The welded hood of a machine needs three identical cross members: two under the roof, at front and rear, and one low at the rear. Each joins two side members of 30 × 50 mm tube, standing 50 mm high, whose inner faces are 800 mm apart. The upper and lower faces must be flush with those side members, because roof sheet and deck lie directly against them. During assembly the hood, about 80 kg with its console, is lifted by the two top members, so each may carry 400 N in the middle. The hood is used indoors and painted as one piece. This makes 600 members a year.

The lift is the only notable load. Taken as simply supported, a member sees 400 × 800 / 4 = 80,000 N mm.

I choose the same 30 × 50 mm S235 tube size as the side members, set on edge. Flush faces then come without packing, and the ends can be welded all round, provided that the seams on the upper and lower faces, and on the back faces of the two rear members, where the rear panel lies, are then ground flush. With a 2 mm wall the section modulus is about 3,900 mm³ and the stress 21 MPa, so a thicker wall would only add weight to the lift.

Each piece is sawn square to 800 mm and has no holes. With no front, back or handed end, one cut length serves all three positions. Powder coating follows once the hood is welded.

The part in FreeCAD (millimetres):

```python
"""Hood cross rail."""

import FreeCAD as App
import Part
from FreeCAD import Vector

WIDTH = 860
SIDE = WIDTH / 2
RAIL_W, RAIL_H = 30, 50
ROOM = SIDE - RAIL_W


def rounded_bar(width, height, radius, x, length):
    """Bar along X, centred on the X axis, with its long edges rounded."""
    bar = Part.makeBox(length, width, height, Vector(x, -width / 2, -height / 2))
    long_edges = [e for e in bar.Edges if abs(e.tangentAt(e.FirstParameter).x) > 0.9]
    return bar.makeFillet(radius, long_edges)


def tube(size, wall, x, length):
    """Rectangular steel tube, EN 10219."""
    outer = rounded_bar(size[0], size[1], 1.5 * wall, x, length)
    inner = rounded_bar(size[0] - 2 * wall, size[1] - 2 * wall, 0.5 * wall, x, length)
    return outer.cut(inner)


def make_hood_cross_rail():
    return tube((RAIL_W, RAIL_H), 2, -ROOM, 2 * ROOM)


result = make_hood_cross_rail()
Part.show(result)
```
